Four of these carry a centrifuge's steel burst guard, with the chamber and lid on it, above the machine's base tray and tie the two together. The tray's top and the underside of the guard's floor are 117 mm apart; both are 5 mm plates with 11 mm holes at 205 mm to each side and 205 mm to front and back of the rotor's axis, reached from below the tray and from above the guard's floor. About 50 kg rests on the four, or some 120 N each, and if the rotor bursts a 1.7 kg bucket hits the guard sideways at 68 m/s, a blow of 116 N·s that they share; they stand in room air beside the motor, and 4,800 are needed a year.

The weight is trivial: 120 N on the 412 mm² left round the thread is 0.3 MPa. What matters is that guard and tray stay joined when a burst knocks the guard sideways, so each pillar is a solid steel bar bolted at both ends. How it takes that blow has to be tested.

The bar is 25 mm round and 117 mm long. The 11 mm holes suit M10 bolts, and this diameter leaves 7.5 mm of steel round the thread and a seat 7 mm wide round each hole.

Both ends are drilled 26 mm deep and tapped to 20 mm. An M10 x 20 bolt through the 5 mm plate then holds in 15 mm of thread, one and a half diameters, and cannot touch bottom.

S235 round bar only has to be sawn, drilled and tapped, with no turning of its outside. Zinc plating keeps it from rusting.

CAD program (FreeCAD, mm):

```python
"""Pillar."""

import FreeCAD as App
import Part
from FreeCAD import Vector

Z = Vector(0, 0, 1)
FOOT_H = 17
PLATE_T = 5
FLOOR = FOOT_H + PLATE_T
GUARD_Z = 144
PILLAR_D = 25
PILLAR_H = GUARD_Z - PLATE_T - FLOOR
PILLAR_HOLE = (26, 20)


def tapped_bar(across, length, *ends):
    bar = Part.makeCylinder(across / 2, length)
    for end, way in zip(ends, (Z, Z.negative())):
        for d, depth in zip((8.5, 10), PILLAR_HOLE):
            bar = bar.cut(Part.makeCylinder(d / 2, depth, Vector(0, 0, end), way))
    return bar.removeSplitter()


result = tapped_bar(PILLAR_D, PILLAR_H, 0, PILLAR_H)
Part.show(result)
```
